- Function: the moving top of a pallet truck's fork. It goes under the pallet lowered, then rises 60 mm and carries half of 1000 kg.
- Datum: fork middle, floor, and the rear face of the truck's head. Heights are for the lowered fork.
- Pallet opening: 227.5 mm wide and 100 mm high.
- Inside: a fixed tray 176 mm wide over its walls, up to 85 mm high. Foil 0.5 mm thick covers the openings in its walls. Its bulkhead, 96 to 108 mm from the head, reaches 88 mm, and the lowered cover meets it.
- Supports: lifting rails with flat tops at 88 mm. Their M6 threads lie 62 mm either side of the middle, at 282, 390, 860 and 968 mm.
- Tip: a separate tapered nose of 5 mm steel, 190 mm wide at 1053 mm and 90 mm at 1203 mm, is welded round this part's end.
- Worst load: 4.9 kN midway between supports 597 mm apart.
- Hands and cables may touch the edges. Nothing may stand above the top.
- 400 a year.

A channel gives a stiff beam in little height, and it also closes the fork's sides. I fold it from 5 mm S235 with 5 mm inside radii. It is 190 mm wide, its top lies at 93 and its sides reach down to 12 mm above the floor. That leaves 7 mm under the pallet's boards and 2 mm to the tray on each side, or 1.5 mm at the foil.

The worst load bends it with 4.9 kN × 597 / 4 = 730 N m. The channel's section modulus at its lower edge is about 17,500 mm³, so the stress is 42 MPa.

Eight M6 countersunk screws hold it to the rails, with their heads flush in the top. Beyond 1053 mm only the top runs on, as a tapered tongue that fits inside the nose with 0.1 mm to spare for the weld. Just past the folds the tongue is narrower, and a wedge up to 4.7 mm wide and 14 mm long stays open on each side. It is filled with weld over a copper backing bar, and ground flush.

The blank is laser-cut, folded, drilled and countersunk. The root and the lower edges are broken by 0.5 mm on the grinder, because the piece is too long to tumble.

CAD program (CadQuery, mm):

```python
"""Fork cover. The root and the lower edges are broken; the edges at the tip stay square for the nose's weld."""

import math
import cadquery as cq

CLEAR = {3: 3.4, 4: 4.5, 5: 5.5, 6: 6.6, 8: 9}
EDGE_BREAK = 0.5  # on the root and the lower edges
BOTH = (-1, 1)


def cos(a): return math.cos(math.radians(a))


def tan(a): return math.tan(math.radians(a))


FORK_W = 190
FORK_L = 1200
FORK_TOP = 93
FORK_LOW = 12
ROOT_GAP = 3
COVER_T = 5
TAPER_Y = 1053
TIP_W = 90
TIP_R = 15
TIP_Y, COVER_UNDER = ROOT_GAP + FORK_L, FORK_TOP - COVER_T
COVER_SCREW_X, COVER_SCREW_Y = 62, {"front": (282, 390), "rear": (860, 968)}


def mirrored(half):
    """A symmetric outline from the points of its right half."""
    return [*half, *[(-x, y) for x, y in reversed(half) if x]]


def countersunk(body, points, z, d):
    """For ISO 10642 heads."""
    top = cq.Workplane("XY", origin=(0, 0, z))
    return body.copyWorkplane(top).pushPoints(points).cskHole(CLEAR[d], 2.24 * d, 90)


def rounded_block(width, top, r):
    """A block along the fork with its two upper long edges rounded."""
    return (
        cq.Workplane("XY", origin=(0, ROOT_GAP, FORK_LOW))
        .box(width, TAPER_Y - ROOT_GAP, top - FORK_LOW, centered=(True, False, False))
        .edges("|Y and >Z")
        .fillet(r)
    )


NOSE_ANGLE = math.degrees(math.atan((FORK_W - TIP_W) / 2 / (TIP_Y - TAPER_Y)))


def nose_half(y, inset):
    """Half the width of the tapered nose at y, inset from its outer face."""
    return FORK_W / 2 - (y - TAPER_Y) * tan(NOSE_ANGLE) - inset / cos(NOSE_ANGLE)


def fork_channel():
    """The cover as cut, folded and countersunk."""
    flat = FORK_W / 2 - 2 * COVER_T
    gap = COVER_T + 0.1
    start = TAPER_Y + (nose_half(TAPER_Y, gap) - flat) / tan(NOSE_ANGLE)
    channel = rounded_block(FORK_W, FORK_TOP, 2 * COVER_T).cut(
        rounded_block(FORK_W - 2 * COVER_T, COVER_UNDER, COVER_T)
    )
    tongue = (
        cq.Workplane("XY", origin=(0, 0, COVER_UNDER))
        .polyline(mirrored([(flat, TAPER_Y), (flat, start), (nose_half(TIP_Y - gap, gap), TIP_Y - gap)]))
        .close()
        .extrude(COVER_T)
        .edges("|Z and >Y")
        .fillet(TIP_R)
    )
    screws = [(s * COVER_SCREW_X, y) for s in BOTH for pair in COVER_SCREW_Y.values() for y in pair]
    return countersunk(channel.union(tongue), screws, FORK_TOP, 6)


result = fork_channel().edges("<Y or (|Y and <Z)").chamfer(EDGE_BREAK)
```
